The metal table of a wet tile saw must be earthed through the plastic deck below it, without letting water down to the wiring. Measure from the table's underside, which rests on the deck. The deck is 14.5 mm thick here, in a boss 15 mm across. Its top has a recess 9.4 mm across and 2.1 mm deep for a 7 x 1.5 mm O-ring. From above, an M4 x 8 screw comes through the 1 mm table sheet. Below, an M4 ring lug 0.75 mm thick, a 0.5 mm toothed washer and a 3.2 mm nut must clamp metal to metal. Both ends get tightened, so the part mustn't turn or pull out. Wet above, dry below. We need 20,000 a year.

A through bolt would leave a leak path along its thread, so I use a solid post with separate threads at each end. The upper M4 thread is blind: the drilling stops 2.5 mm short of the body's lower end. The table screw reaches 7 mm into 8 mm of thread.

The body is 7 mm round, to suit the O-ring, which is squeezed from 1.5 to 1.2 mm in its recess. It's 15 mm long, so it stands 0.5 mm below the plastic and the lug clamps on steel. The M4 stud below is 8 mm long for a stack of 4.45 mm.

The deck is moulded round a hexagonal collar, 9 mm across flats and 4 mm high, which stops turning and pulling. It leaves about 2.3 mm of plastic at its corners. Stainless 304 resists the water; the post is headed, thread-rolled, drilled and tapped.

The model, in FreeCAD:

```python
"""Earth post. M4 stud below, blind M4 thread above.

z points up from the body's lower end, which lies 15 mm below the table's underside.
"""

from math import cos, radians, sin

import FreeCAD as App
import Part
from FreeCAD import Vector

EARTH_D, EARTH_L, EARTH_THREAD = 7, 15, 8  # blind post that earths the fixed table through the deck
EARTH_FLATS = 9
EARTH_COLLAR = (4, 8)
EARTH_CORE = 3.3
EARTH_DRILL = 11.5


def hexagon(at, flats):
    radius = flats / 2 / cos(radians(30))
    corners = [at + Vector(radius * cos(radians(a)), radius * sin(radians(a)), 0) for a in range(0, 360, 60)]
    return Part.Face(Part.makePolygon(corners + corners[:1]))


def earth_post_body():
    start, end = EARTH_COLLAR
    collar = hexagon(Vector(0, 0, start), EARTH_FLATS).extrude(Vector(0, 0, end - start))
    return Part.makeCylinder(EARTH_D / 2, EARTH_L).fuse(collar)


def cylinder(radius, bottom, top):
    """A cylinder about z between two heights."""
    return Part.makeCylinder(radius, top - bottom, Vector(0, 0, bottom))


r, top = EARTH_CORE / 2, EARTH_L
post = earth_post_body().multiFuse([cylinder(1.77, -1, 0), cylinder(2, -EARTH_THREAD, -1)])
for tool in (
    cylinder(2, top - EARTH_THREAD - 0.5, top),
    cylinder(r, top - EARTH_DRILL, top - EARTH_THREAD - 0.5),
    Part.makeCone(0, r, 1, Vector(0, 0, top - EARTH_DRILL - 1)),
):
    post = post.cut(tool)

result = post.removeSplitter()
Part.show(result)
```
